This part covers the microfibre roller of a dry floor cleaning robot and ties its cleaning head together. Datum: the floor under the middle of the roller's axis; x to the robot's left.

- Roller: 70 mm across, 300 long, axis 35 high.
- End plates: inner faces at x = -176 and +179.
- Stripping comb: its mounting face lies 76.5 high; four M3 screws at x = ±45 and ±130, 20 mm ahead of the axis.
- Air lip: its mounting face lies 38.5 mm ahead of the axis; M3 screws at the same x, 26 high.
- Suction pipe: 22 mm outside, 19 inside, arriving from the front at x = -85, 53 high.
- Lifting bracket: 120 mm wide, central on the front, pulled up with 300 N at peak.
- The head rises 30 mm under a plate 117 mm above the floor. Castors behind sweep to 44 mm from the axis.

One per robot, 300 a year.

One U of 1.5 mm mild steel gives every neighbour its face with two bends. It is 80 mm wide outside, with its top 78 mm above the floor, which puts the comb and the lip on their given planes. The roller keeps 3.5 mm to each wall and 6.5 mm to the roof. Raised by 30 mm, the roof is at 108, still 9 mm under the plate.

The walls end 14 mm above the floor, so the pile meets the floor first. The sheet is 355 mm long and fits between the end plates. These, the bracket and the pipe are welded on, which is why I take plain steel and powder coat the finished head.

The hole for the pipe is 19 mm, the pipe's bore and not its outside: the pipe butts against the wall, is welded all round and leaves no step for lint. The eight screw holes are 3.4 mm, cut with the outline.

CAD program (CadQuery, mm):

```python
"""Mop hood. Its front wall, the comb, the pile and the nozzle lip shut in a channel of 130 mm2, open only at its ends and at the pipe."""

import cadquery as cq

CLEAR = {3: 3.4, 4: 4.5, 5: 5.5, 6: 6.6}
PLATE, SHEET = 3, 1.5  # chassis plate, thin sheet
MOP_HALF = 179
ROLLER_D = 70
HOOD_HALF, HOOD_LOW, HOOD_TOP = 40, 14, 78
COMB_SCREWS = (-130, -45, 45, 130)
COMB_SCREW_Y = -20
NOZZLE_SCREW_Z = 26
NOZZLE_SCREWS = [(x, NOZZLE_SCREW_Z) for x in COMB_SCREWS]
DUCT_X = -85
PIPE_D = 22
PIPE_Z = 53


def block(half, top, r):
    """A block as long as the hood, with its two long top edges rounded."""
    return (
        cq.Workplane("XY", origin=(PLATE - MOP_HALF, 0, HOOD_LOW))
        .box(2 * MOP_HALF - PLATE, 2 * half, top - HOOD_LOW, centered=(False, True, False))
        .edges("|X and >Z")
        .fillet(r)
    )


# each bend has an inside radius of SHEET
result = (
    block(HOOD_HALF, HOOD_TOP, 2 * SHEET)
    .cut(block(HOOD_HALF - SHEET, HOOD_TOP - SHEET, SHEET))
    .copyWorkplane(cq.Workplane("XZ"))
    .pushPoints([(DUCT_X, PIPE_Z)])
    .circle(PIPE_D / 2 - SHEET)
    .cutBlind(HOOD_HALF)
    .copyWorkplane(cq.Workplane("XY", origin=(0, 0, ROLLER_D)))
    .pushPoints([(x, COMB_SCREW_Y) for x in COMB_SCREWS])
    .circle(CLEAR[3] / 2)
    .cutBlind(HOOD_TOP - ROLLER_D)
    .copyWorkplane(cq.Workplane("XZ"))
    .pushPoints(NOZZLE_SCREWS)
    .circle(CLEAR[3] / 2)
    .cutBlind(HOOD_HALF)
)
```
